- Job: holds the two bearings of an overhung shaft that carries a 3,000 kg foil roll.
- Datum: outer face of the front bearing, 0; distances run backwards.
- Bearings: two spherical roller bearings, 140 × 210 × 53, filling 0–53 and 362–415. Each is fitted from its own end and needs a shoulder on its outer ring.
- Shaft between the bearings: 156 mm diameter. It goes in from the front.
- Support: two steel housing walls, each 25 mm thick, at 5–30 and 390–415. They can be bored to suit and welded to.
- Load: the roll's weight acts 585 mm in front of the datum. That puts 79 kN down on the front bearing and 50 kN up on the rear one.
- Indoor use, some paper dust.
- 16 a year.

Both bearing seats have to share one axis, so one piece spans both walls. I take thick S355 tube, 250 mm outside and 415 mm long, because it welds straight into the two walls.

The 210 mm seats are bored only after welding; otherwise the weld's heat would pull them out of line. Each is 53 mm deep, so the bearings end flush with the sleeve.

Between the seats the bore is 194 mm. That leaves an 8 mm shoulder for each outer ring, and the 156 mm shaft passes with 19 mm all round.

The wall is 20 mm at the seats and 28 mm between them. The front bearing presses on its seat with 79,000 / (210 × 53) = 7.1 MPa, which is little for this steel. What the wall really provides is a stiff, round seat beside the welds.

CAD program (build123d, mm):

```python
"""Housing sleeve, along y. The brief's datum, the outer face of the front bearing, lies at y = 585, and y runs backwards."""

import math
from build123d import *

DRUM_BEARING = (140, 210, 53)
HOUSING_YS = (590, 1000)
HOUSING_SLEEVE_D = 250
HOUSING_SLEEVE_BORE = 194


def closed(runs):
    """A face bounded by points and three-point arcs, with straight lines between them."""
    edges = [Edge.make_three_point_arc(*run) for run in runs if len(run) == 3]
    edges += [Edge.make_line(a[-1], b[0]) for a, b in zip(runs, runs[1:] + runs[:1]) if (Vector(a[-1]) - Vector(b[0])).length > 1e-5]
    return Face(Wire.combine(edges)[0])


def rounded(corners):
    """A polygon; a third number rounds that corner."""
    spots, runs = [Vector(c[:2]) for c in corners], []
    for k, (corner, spot) in enumerate(zip(corners, spots)):
        if len(corner) == 2 or not corner[2]:
            runs.append([spot])
            continue
        a, b = (spots[k - 1] - spot).normalized(), (spots[(k + 1) % len(spots)] - spot).normalized()
        half = math.acos(a.dot(b)) / 2
        back = corner[2] / math.tan(half)
        runs.append([spot + a * back, spot + (a + b).normalized() * corner[2] * (1 / math.sin(half) - 1), spot + b * back])
    return closed(runs)


def turned(*profile, mode=Mode.ADD):
    """Revolves (diameter, y) points about the y axis; a third number rounds that corner."""
    revolve(rounded([(p[0] / 2, *p[1:]) for p in profile]), Axis.Y, mode=mode)


with BuildPart() as piece:
    near, far, (_, seat, width) = HOUSING_YS[0] - 5, HOUSING_YS[1], DRUM_BEARING
    turned((seat, near), (HOUSING_SLEEVE_D, near), (HOUSING_SLEEVE_D, far), (seat, far), (seat, far - width), (HOUSING_SLEEVE_BORE, far - width), (HOUSING_SLEEVE_BORE, near + width), (seat, near + width))

result = piece.part
```
